We need a carrier for the 24 V electrics inside a hospital cart, 200 a year. It stands against the front of an upright steel tube, 76.1 mm in diameter. Measure x from the tube's axis and z from the deck.

The tube has M6 threads at z = 25, 280 and 530. On the front go a power supply (1.1 kg, M4 at x = ±36, z = 55 and 255), an amplifier (0.2 kg, M4 at ±45, z = 350) and a fuse module (0.1 kg, M4 at ±45, z = 462). They must be changed from the front alone. A plastic rib meets the front face at z = 550 to 562 and takes 4.2 mm tapping screws from behind at ±48, z = 556.

Leads cross from front to back through 25 mm snap bushes at ±44, z = 28 and 410. Others run past outside x = ±70. A handle block starts at z = 635. The cart rattles over sills.

The units weigh only 1.4 kg, but they sit up to 45 mm to each side of a single row of screws, on a cart that rattles. A flat 2 mm sheet would flap. I bend both edges back by 20 mm into a channel, which makes it some 80 times stiffer along its height. It is 132 mm wide, so it clears the leads at ±70, and runs from z = 8 to 610, under the handle block.

Laser-cut and bent DC01 steel needs no tool of its own, and zinc plating protects it. The outside bend radius is 4 mm.

Two millimetres hold fewer than three turns of an M4 thread, and no one can hold a nut behind. The eight unit holes are therefore 5.4 mm, for pressed-in clinch nuts. Three 6.6 mm holes take the tube's screws, two of 4.5 mm the rib's, and four of 25 mm the cable bushes.

The model, in CadQuery:

```python
"""Bulkhead. Here z counts from the floor, and the deck lies at z = 250; the front faces -y."""

import cadquery as cq

LEG_Z = 168
LEG = dict(length=340, width=76, tip=33, low=36, high=72, screws=(290, 325), stem=16)
DECK_TOP = LEG_Z + LEG["high"] + 10
SPINE_D = 76.1
BULKHEAD_Y = -SPINE_D / 2
BULKHEAD_SCREWS = (275, 530, 780)
CABLE_HOLE = 25
BULKHEAD_WAYS = [(x, z) for x in (-44, 44) for z in (278, 660)]
SUPPLY_SCREWS, AMPLIFIER_SCREWS, FUSE_SCREWS = [(0, 305), (0, 505)], [(-45, 600), (45, 600)], [(-45, 712), (45, 712)]
UPPER_RIB_Z = 800


def make_bulkhead():
    front, back = BULKHEAD_Y - 2, BULKHEAD_Y + 18
    bottom, height = DECK_TOP + 8, 860 - (DECK_TOP + 8)
    inside = (
        cq.Workplane("XY", origin=(0, BULKHEAD_Y, bottom))
        .box(128, back - BULKHEAD_Y, height, centered=(True, False, False))
        .edges("|Z and <Y")
        .fillet(2)
    )
    return (
        cq.Workplane("XY", origin=(0, front, bottom))
        .box(132, back - front, height, centered=(True, False, False))
        .edges("|Z and <Y")
        .fillet(4)
        .cut(inside)
        .copyWorkplane(cq.Workplane("XZ", origin=(0, front, 0)))
        .pushPoints([(0, z) for z in BULKHEAD_SCREWS])
        .hole(6.6)
        .pushPoints([(-48, UPPER_RIB_Z + 6), (48, UPPER_RIB_Z + 6)])
        .hole(4.5)
        .pushPoints([(x, z) for _, z in SUPPLY_SCREWS for x in (-36, 36)] + AMPLIFIER_SCREWS + FUSE_SCREWS)
        .hole(5.4)
        .pushPoints(BULKHEAD_WAYS)
        .hole(CABLE_HOLE)
    )


result = make_bulkhead()
```
